- Driven wheel of the fast first stage in a small gear motor, ratio 4:1. It should run quietly.
- Datum: front of the tooth zone, z = 0, on the wheel's axis.
- Mating pinion: 10 teeth, module 0.8, 20° helix, profile shift +0.4, axis 21.28 mm away, covering z 0 to 9.
- Shaft: 12.03 mm seat with a stop of Ø18.8 at z = -4; key 4 mm wide, 10 long, centred at z = 2.5 and standing 1.5 mm out of the shaft.
- Next wheel ends at z = -5; rear bearing starts at z = 9; case wall 18.15 mm from the axis.
- Loads: 214 N at the teeth, 78 N thrust either way, 3.6 N m through the key.
- Speed 315 r/min, in grease.
- Yearly need: 30,000.

Four to one against 10 teeth gives 40 teeth, with a 20° helix of the opposite hand. The pinion's shift of +0.4 is answered with -0.4, which keeps the centres at 21.28 mm. The tip circle comes to 35.0 mm and clears the wall by about 0.65 mm.

For quiet running the face is 8 mm wide: 8 × sin 20° / (π × 0.8) = 1.09, so the next tooth is always taking load before the last one lets go.

A hub of 22 mm diameter and 4 mm length reaches forward to the shaft's stop and lengthens the grip on shaft and key. It keeps 3.2 mm of metal over the keyway, which is 1.8 mm deep, right through, and can be broached in one pass.

The blank is turned from 16MnCr5 bar, hobbed and case-hardened for wear. Both mouths of the bore are chamfered to start the press fit.

CAD program (CadQuery, mm):

```python
"""First wheel."""

from math import acos, atan, cos, degrees, pi, radians, sin, tan
import cadquery as cq

EDGE = 0.5


def polar(r, angle):
    return r * cos(radians(angle)), r * sin(radians(angle))


PRESSURE_ANGLE, BACKLASH = 20, 0.06  # off each gear's teeth: a pair's centres may close by 0.15
MODULE, TEETH, SHIFT, HELIX, WIDTH = 0.8, 40, -0.4, -20, 8
PITCH = MODULE * TEETH / 2 / cos(radians(HELIX))
TIP = PITCH + MODULE * (1 + SHIFT)
ROOT = TIP - 2.25 * MODULE
HUB_L = 4
HUB_WALL = 5
SHAFT, KEY_WIDTH, KEY_IN_HUB = 12, 4, 1.8


def tooth_gaps():
    """The involute gaps of a gear whose face starts at z = 0, with a tooth on +x."""
    slope = tan(radians(PRESSURE_ANGLE))
    pressure = atan(slope / cos(radians(HELIX)))
    base = PITCH * cos(pressure)
    half = (pi / 2 - 2 * SHIFT * slope) / TEETH + BACKLASH / 2 / PITCH - tan(pressure) + pressure
    radii = [ROOT + 0.4 * MODULE * k for k in range(7)]
    flank = [(r, degrees(half + tan(roll) - roll)) for r in radii for roll in [acos(min(1, base / r))]]
    left, right = [[polar(r, side * a) for r, a in flank] for side in (-1, 1)]
    twist = degrees(WIDTH * tan(radians(HELIX)) / PITCH)
    gap = (
        cq.Workplane("XY")
        .moveTo(*left[0])
        .spline(left[1:], includeCurrent=True)
        .threePointArc((radii[-1], 0), right[-1])
        .spline(right[-2::-1], includeCurrent=True)
        .threePointArc((radii[0], 0), left[0])
        .close()
        .twistExtrude(WIDTH, twist)
        .val()
    )
    return (
        cq.Workplane("XY")
        .polarArray(0, 180 / TEETH, 360, TEETH)
        .eachpoint(lambda loc: gap.moved(loc))
    )


bore = SHAFT / 2
hub = bore + HUB_WALL

# A turned blank with a lead-in at both ends and at each step.
body = (
    cq.Workplane("XZ")
    .polyline(
        [
            (bore + EDGE, -HUB_L),
            (hub - EDGE, -HUB_L),
            (hub, -HUB_L + EDGE),
            (hub, 0),
            (TIP - EDGE, 0),
            (TIP, EDGE),
            (TIP, WIDTH - EDGE),
            (TIP - EDGE, WIDTH),
            (bore + EDGE, WIDTH),
            (bore, WIDTH - EDGE),
            (bore, -HUB_L + EDGE),
        ]
    )
    .close()
    .revolve(360, (0, 0, 0), (0, 1, 0))
)

keyway = cq.Workplane("XY", origin=(0, 0, -HUB_L)).box(
    bore + KEY_IN_HUB, KEY_WIDTH, HUB_L + WIDTH, centered=(False, True, False)
)

result = body.cut(tooth_gaps()).cut(keyway)
```
